A lifting column stands on the 19 mm steel base of a mobile clinic station, and this part joins the column's fixed tube, 152.4 × 50.8 mm with a 6.35 mm wall, to that base. Measured from the column's axis, the tube is centred at x 0, y 102.75; the base offers M10 threads at (±100, 55) and (±100, 122) and two 6 mm locating pins, one round and one diamond, standing 7 mm high at (±100, −50), and with the lift down two moving stages 152.4 mm wide come to rest on the part, over y −66 to −15 and y 12 to 50. It carries 1.8 kN downward and 560 N·m that tilts the tube toward −y, in a dry room; 12 are needed a year.

The part has to hold a tilting tube and also serve as a landing for the two moving stages, so one flat plate does both. I cut it by laser from 9.5 mm S235, which welds to the tube.

It measures 230 × 214 mm. Toward −y it ends at −74, 8 mm past the farther moving stage.

The tube's two long walls lie 50.8 − 6.35 = 44.45 mm apart, middle to middle, so the moment pulls up on the far one with 560 N·m / 0.04445 m = 12.6 kN. The two screws at y 122 lie closest and take about 6.3 kN each, easy for M10.

Welding pulls a plate out of true, so the screw and pin holes are drilled and reamed afterwards. The screw holes are 11 mm, which leaves the position to the pins in their 6.02 mm holes. A 20 mm hole under the tube vents it. The finish is phosphate.

CAD program (FreeCAD, mm):

```python
"""Column foot."""

import FreeCAD as App
import Part
from FreeCAD import Vector

PLATE_T = 9.53
CLEAR = {3: 3.4, 4: 4.5, 5: 5.5, 6: 6.6, 8: 9, 10: 11, 12: 13.5}
DOWEL_WAY = {d: round(d + 0.02, 2) for d in (4, 6, 8)}  # reamed: slipped over
CARRIAGE_H = 30
STAGE_DEPTH = 50.8
MIDDLE_DEPTH = 38.1
LAND = 1.35
STAGE_STEP = (STAGE_DEPTH + MIDDLE_DEPTH) / 2 + CARRIAGE_H - 2 * LAND
MIDDLE_Y = 31
OUTER_Y = MIDDLE_Y + STAGE_STEP
FOOT_SPAN = ((-115, 115), (-74, 140))
FOOT_SCREWS = [(x, y) for x in (-100, 100) for y in (55, 122)]
FOOT_DOWELS = [(-100, -50), (100, -50)]


def end_plate(spans, tube_y, *drillings):
    (x0, x1), (y0, y1) = spans
    plate = Part.makeBox(x1 - x0, y1 - y0, PLATE_T, Vector(x0, y0, 0))
    corners = [e for e in plate.Edges if e.BoundBox.ZLength > PLATE_T / 2]
    plate = plate.makeFillet(10, corners)
    cutters = [Part.makeCylinder(20 / 2, PLATE_T + 2, Vector(0, tube_y, -1))]  # vent
    for d, points in drillings:
        for x, y in points:
            cutters.append(Part.makeCylinder(d / 2, PLATE_T + 2, Vector(x, y, -1)))
    return plate.cut(cutters)


result = end_plate(FOOT_SPAN, OUTER_Y, (CLEAR[10], FOOT_SCREWS), (DOWEL_WAY[6], FOOT_DOWELS))
Part.show(result)
```
